The rotor core of a ten-pole servo motor carries the magnets' flux and passes their torque to the shaft. It is two stacks, each 20 mm long, of one repeated sheet; you design the sheet.

The shaft seat is 16.02 mm across, with a keyway 3 mm wide whose floor lies 6.9 mm from the axis. Each stack carries ten bonded arc magnets of 12.84 mm inner radius, with 0.78 mm between neighbours. The second stack is the same as the first but turned over, and its magnets must then sit 3° round from the first row.

A plate lies on each outer end. It has ten 2 mm holes on a 22 mm circle, the first in line with the keyway.

Peak torque is 3.8 N m. The core turns in step with the field, so its flux is nearly steady. We need 4 million sheets a year.

Steady flux causes almost no iron loss, so ordinary DC01 does and silicon steel would be wasted. A progressive die makes 0.5 mm sheets and locks forty of them into a stack.

The ring is 25.6 mm outside with a 16.08 mm bore, an easy slide on the shaft for bonding. A 2.94 mm tab runs in the keyway.

Ten ribs, 0.7 mm wide and 0.5 mm high, space the magnets and take their torque. They are wider than the sheet is thick, so they punch cleanly. Over 40 mm of core they see 3.8/0.0128 = 297 N on 200 mm², or 1.5 MPa. They stand 1.5° off the tab's line, so turning a stack over gives the 3° offset from one die.

Five half-sheared pegs, 1.2 mm across and 0.25 mm high, lock the sheets. They lie on the 22 mm circle, so those of the outermost sheet stand in the plate's holes.

The model, in build123d:

```python
"""Rotor sheet. The ribs stand half the skew off the tab, so that the rear stack, turned over, is offset by all of it."""

import math
from build123d import *

LOCK_D, LOCK_GRIP = 1.2, 0.02                                  # half-sheared pegs, by which the die locks the sheets to a stack
POLES, SKEW = 10, 3
CORE_T, CORE_LOCK_H = 0.5, 0.25
CORE_D, CORE_BORE, CORE_RIB_W, CORE_RIB_H = 25.6, 16.08, 0.7, 0.5
TAB_W, TAB_FLOOR = 3, 6.9           # the sheets' tab runs in a keyway of the shaft
PLATE_HOLES = 10
PLATE_PCD = 22


def polar(radius, angle):
    return radius * math.cos(math.radians(angle)), radius * math.sin(math.radians(angle))


def spun(points, angle):
    """Points (x, y, ...) turned about the axis."""
    c, s = polar(1, angle)
    return [(x * c - y * s, x * s + y * c, *rest) for x, y, *rest in points]


def around(points, count=4):
    return [p for k in range(count) for p in spun(points, 360 * k / count)]


def level(z):
    return Plane.XY.offset(z)


UP = (0, 0, 1)


def lamination(shape, thickness, locks, lock_h):
    """A sheet with a peg above and a pit below at each lock."""
    with BuildPart() as sheet:
        extrude(shape, amount=thickness, dir=UP)
        with BuildSketch(level(thickness)):
            with Locations(*locks):
                Circle(LOCK_D / 2)
        extrude(amount=lock_h)
        with BuildSketch():
            with Locations(*locks):
                Circle((LOCK_D - LOCK_GRIP) / 2)
        extrude(amount=lock_h, mode=Mode.SUBTRACT)
    return sheet.part


PLATE_PLACES = around([(0, PLATE_PCD / 2)], PLATE_HOLES)
ROTOR_LOCKS = PLATE_PLACES[1::2]    # the pegs of the outermost sheets stand in holes of the balance plates

with BuildSketch() as shape:
    Circle(CORE_D / 2)
    with PolarLocations(CORE_D / 2, POLES, 90 + SKEW / 2):
        RectangleRounded(2 * CORE_RIB_H, CORE_RIB_W, 0.25)
    Circle(CORE_BORE / 2, mode=Mode.SUBTRACT)
    with Locations((0, CORE_BORE / 2)):
        RectangleRounded(TAB_W - 0.06, CORE_BORE - 2 * TAB_FLOOR - 0.2, 0.3)

result = lamination(shape.sketch, CORE_T, ROTOR_LOCKS, CORE_LOCK_H)
```
